This closes the electronics cover on top of a survey drone. The cover is an octagon, 154 mm across flats, with a flat facing forward. From its centre, X forward and Y left, in mm:

- M2.5 threads in the wall's top at 72.5 radius, at 0, 45, 135, 180, 225 and 315°
- M3 posts at (±20, ±61)
- an M3 eye bolt at the centre, for hand loads only
- slide switches below at (0, 58), along X, and (−52, −33), turned −45°; levers sweep 6 × 3.5, M2 ears 9.5 to each side
- an M7 push button at (35, −27)
- a flat lead, 5 × 1.6, going out at (25, −36) and back in at (2, −57), its width along −45°

Lock pins are pulled by hand 16 mm outside the wall. Switch terminals sit close underneath. 50 a year.

Nothing heavy hangs on this piece, but live switch terminals lie right under it, so I want an insulator that stays flat and holds small screws. A 2 mm phenolic laminate sheet does that, and routing cuts the outline and every opening from one side.

The outline repeats the cover's octagon, 154 mm across flats with 3 mm corners. It doesn't overhang, which leaves the lock pins free for fingers.

Six 2.9 mm holes follow the wall's threads. Four 3.4 mm holes over the posts support the sheet inside its rim, where people press the switches and button. The eye bolt has a 3.4 mm hole at the centre.

Each switch gets a 9 × 5 mm window, clear of its lever all round, and 2.4 mm holes for its ears. The button's hole is 7 mm. The flat lead passes two 9 × 5 mm slots with rounded ends, turned to −45° so that it lies flat in them.

CAD program (build123d, mm):

```python
"""Lid."""

import math
from build123d import *

M2_CLEAR = 2.4
M25_CLEAR = 2.9
M3_CLEAR = 3.4
PLATE_T = 2
ROOT_CLAMP_Y, ROOT_BOLT_X = (61, 99), 20
COVER_AF = 154
LID_SCREW_R, LID_SCREW_ANGLES = 72.5, (0, 45, 135, 180, 225, 315)
SWITCHES, SWITCH_EAR = [(0, 58, 0), (-52, -33, -45)], 9.5
BUTTON_AT, BUTTON_D = (35, -27), 7
LEAD_SLOTS = [(25, -36), (2, -57)]
CENTRE = [(0, 0)]
ON_BASE = (Align.CENTER, Align.CENTER, Align.MIN)


def polar(r, angle):
    return r * math.cos(math.radians(angle)), r * math.sin(math.radians(angle))


def corners(x, y):
    return [(x, y), (-x, y), (-x, -y), (x, -y)]


def outline(points, radius=0):
    """A polygon with rounded corners; a third number is that corner's own radius."""
    with BuildSketch() as sketch:
        with BuildLine():
            Polyline([p[:2] for p in points], close=True)
        make_face()
        for x, y, *own in points:
            if r := own[0] if own else radius:
                fillet(sketch.vertices().sort_by_distance((x, y, 0))[0], r)
    face = sketch.face()
    return face if face.normal_at().Z > 0 else -face


def octagon(across_flats, radius):
    return outline([polar(across_flats / 2 / math.cos(math.pi / 8), 22.5 + 45 * k) for k in range(8)], radius)


def prism(sketch, z0, z1, plane=Plane.XY, mode=Mode.ADD):
    extrude(plane.offset(z0) * sketch, z1 - z0, dir=plane.z_dir, mode=mode)


def boss(d, z0, z1, at=CENTRE, plane=Plane.XY, mode=Mode.ADD):
    with Locations([plane.location * Pos(x, y, z0) for x, y in at]):
        Cylinder(d / 2, z1 - z0, align=ON_BASE, mode=mode)


def bore(d, z0, z1, at=CENTRE, plane=Plane.XY):
    boss(d, z0, z1, at, plane, Mode.SUBTRACT)


LID_POSTS = corners(ROOT_BOLT_X, ROOT_CLAMP_Y[0])
LID_SCREWS = [polar(LID_SCREW_R, angle) for angle in LID_SCREW_ANGLES]
SWITCH_SCREWS = [(x + polar(ear, turn)[0], y + polar(ear, turn)[1]) for x, y, turn in SWITCHES for ear in (-SWITCH_EAR, SWITCH_EAR)]

with BuildPart() as lid:
    prism(octagon(COVER_AF, 3), 0, PLATE_T)
    with BuildSketch():
        with Locations([Location((x, y), turn) for x, y, turn in SWITCHES]):
            RectangleRounded(9, 5, 1.6)
        with Locations(LEAD_SLOTS):
            SlotOverall(9, 5, rotation=-45)
    extrude(amount=PLATE_T, mode=Mode.SUBTRACT)
    bore(M25_CLEAR, 0, PLATE_T, LID_SCREWS)
    bore(M3_CLEAR, 0, PLATE_T, LID_POSTS + CENTRE)
    bore(M2_CLEAR, 0, PLATE_T, SWITCH_SCREWS)
    bore(BUTTON_D, 0, PLATE_T, [BUTTON_AT])

result = lid.part
```
